End cover of a motor in a dry underwater housing; it also takes heat from the driver board behind it. z = 0 is the motor housing's rear face, plus rearwards.
- Motor housing: 57 mm outside, 45 mm bore.
- Four M3 screws, heads 5.5 mm, on a 51.5 mm circle at 45, 135, 225 and 323 degrees, counter-clockwise as seen from the front, clamp cover and motor.
- Three M2.5 studs of standoffs on a 50 mm circle at 60, 180 and 300 degrees; the standoffs, 5 mm high, carry the board, whose face lies at z 7.
- Bearing, 24 mm outside, z -1.8 to 3.2, free to slide. A wave spring behind it works at 1.6 mm.
- A bush, 19.95 mm across with a 22 mm flange 1 mm thick, enters from behind.
- A soft heat pad needs a 1.2 mm gap to the board.
- Motor wires pass at 0 degrees, from 13.5 mm outwards, 11 mm wide.
- Up to 16 W of braking heat.
- 300 a year.

Heat decides the material: 6061 leads it from the board to the motor housing far better than stainless, and the cover stays dry. It is turned in one piece, then drilled and milled.

The board stands 5 mm off the flange, too far for a pad. A land 42 mm across therefore rises to z 5.8 and leaves the 1.2 mm gap. It ends 2 mm short of the screw heads. The 2 mm flange sets the standoffs' height, and a spigot of 44.95 mm centres the cover in the motor's bore.

The bearing seat is 24.02 mm, so the outer ring slides under the spring. The seat's floor at z 4.8 gives the spring its 1.6 mm, and a 20 mm hole in that floor takes the bush.

The wire notch is cut through the full depth. It starts 13.5 mm from the axis, which keeps 1.5 mm of wall round the bearing, and its corners are rounded to 3.5 mm.

The part in build123d (millimetres):

```python
"""Motor shield. Here plus z points forwards, and the motor housing's rear face lies at z = -67."""

from collections import namedtuple
from build123d import *

Pattern = namedtuple("Pattern", "count circle start odd", defaults=[0])  # the last hole stands odd degrees off its place, so that the piece fits one way only
Screw = namedtuple("Screw", "d length")
SLIP = 0.05
REGISTER = 0.02
EDGE = 0.3
SEAM = 0.2
CLEAR = {2: 2.4, 2.5: 2.9, 3: 3.4, 4: 4.5}  # ISO 273 medium
MOTOR_D = 57
MOTOR_REAR = -67
MOTOR_SCREWS, MOTOR_SCREW = Pattern(4, 51.5, 45, odd=8), Screw(3, 30)
STATOR_OD = 45
BALL_OD = 24
BALL_W = 5
REAR_BALL = -65.2
WASHER_GAP = 1.6
BALL_LIP_D = 20
SHIELD_REAR, SHIELD_LAND_D, SHIELD_LAND, NOTCH_X, NOTCH_W, NOTCH_R = -69, 42, -72.8, 13.5, 11, 3.5
POSTS = Pattern(3, 50, 60)
POST_STUD = Screw(2.5, 6)
DOWN = (Align.CENTER, Align.CENTER, Align.MAX)
FLIP = Rot(180, 0, 0)


def section(*corners):
    """Half section of a round piece. A corner is (diameter, z), or (diameter, z, chamfer)."""
    points = []
    for before, (d, z, *cut), after in zip(corners[-1:] + corners, corners, corners[1:] + corners[:1]):
        if not cut:
            points.append((d / 2, z))
            continue
        across, along = cut[0] if isinstance(cut[0], tuple) else (cut[0], cut[0])
        for other in (before, after):
            way = Vector((other[0] - d) / 2, other[1] - z).normalized()
            points.append((d / 2 + way.X * across, z + way.Y * along))
    with BuildSketch(Plane.XZ) as sketch:
        with BuildLine():
            Polyline(*points, close=True)
        make_face()
    return sketch.sketch


def notch():
    """The way of the motor's wires through shield, pad and driver board."""
    with BuildSketch() as sketch:
        with Locations((NOTCH_X, 0)):
            RectangleRounded(MOTOR_D, NOTCH_W, NOTCH_R, align=(Align.MIN, Align.CENTER))
    return sketch.sketch


def axial(pattern, z, rear=False):
    """Places on a bolt circle; their z points out of the face."""
    places = PolarLocations(pattern.circle / 2, pattern.count, pattern.start).local_locations
    return [Pos(0, 0, z) * at * (FLIP if rear else Location()) for at in [*places[:-1], Rot(0, 0, pattern.odd) * places[-1]]]


def drilled(d, depth):
    Cylinder(d / 2, depth, align=DOWN, mode=Mode.SUBTRACT)


floor, seat = REAR_BALL - BALL_W - WASHER_GAP, BALL_OD + REGISTER  # the bearing slides under the wave spring's preload
with BuildPart() as shield:
    revolve(section((seat, REAR_BALL, EDGE), (STATOR_OD - SLIP, REAR_BALL, EDGE), (STATOR_OD - SLIP, MOTOR_REAR), (MOTOR_D, MOTOR_REAR, SEAM), (MOTOR_D, SHIELD_REAR, SEAM),
                    (SHIELD_LAND_D, SHIELD_REAR), (SHIELD_LAND_D, SHIELD_LAND, SEAM), (BALL_LIP_D, SHIELD_LAND), (BALL_LIP_D, floor), (seat, floor)), Axis.Z)
    extrude(notch(), SHIELD_LAND, mode=Mode.SUBTRACT)
    with Locations(*axial(POSTS, MOTOR_REAR)):
        drilled(CLEAR[POST_STUD.d], MOTOR_REAR - SHIELD_REAR)
    with Locations(*axial(MOTOR_SCREWS, MOTOR_REAR)):
        drilled(CLEAR[MOTOR_SCREW.d], MOTOR_REAR - SHIELD_REAR)

result = shield.part
```
